- Target for the inductive sensors that tell a CNC router where its axes are at home. One design should serve all four places.
- Sensor: 18 mm wide, with a 4 mm range on steel; a 2 mm gap is wanted.
- In three places the sensor passes over the target at up to 0.5 m/s, with its face 17 mm above the mounting surface. That surface is the wall of a closed steel tube, 5 or 6 mm thick.
- There the sensor is over the target's middle 5 mm before the axis meets its buffer, and the signal must last until then.
- In the fourth place the target sits on the side of an aluminium block, and the sensor faces its end, 20 mm from its middle.
- No load but its own weight; wood dust and workshop air.
- 600 a year.

Steel comes first: an inductive sensor has its full 4 mm range only on iron. On aluminium the range falls to less than half, which is under the 2 mm gap. The dog is therefore a small block of S235, milled from bar and zinc plated against rust.

- **15 mm high:** this leaves 2 mm under a sensor face at 17 mm.
- **36 mm long:** half of it is 18 mm. In the fourth place that leaves 2 mm to the sensor 20 mm away.
- **18 mm wide:** as wide as the sensor. Even where the sensor crosses the short way, it is still over steel 5 mm past the middle.
- **Two M4 screws, 20 mm apart:** two keep it from turning. They go into threads, as the tubes are closed. The counterbores are 4.5 mm deep for 4 mm heads, so nothing stands up into the gap.

The part in CadQuery (millimetres):

```python
"""Sensor dog."""

import cadquery as cq

CLEAR = {3: 3.4, 4: 4.5, 5: 5.5, 6: 6.6, 8: 9, 10: 11}  # clearance holes
SINK = {3: (6.5, 3.5), 4: (8, 4.5), 5: (9.5, 6), 6: (11, 7), 8: (15, 9)}  # counterbores: diameter, depth

DOG = (18, 36, 15)
DOG_HOLES = [(0, -10), (0, 10)]

result = (
    cq.Workplane("XY")
    .box(*DOG, centered=(True, True, False))
    .edges("|Z")
    .fillet(2)
    .faces(">Z")
    .workplane(origin=(0, 0, DOG[2]))
    .pushPoints(DOG_HOLES)
    .cboreHole(CLEAR[4], *SINK[4])
)
```
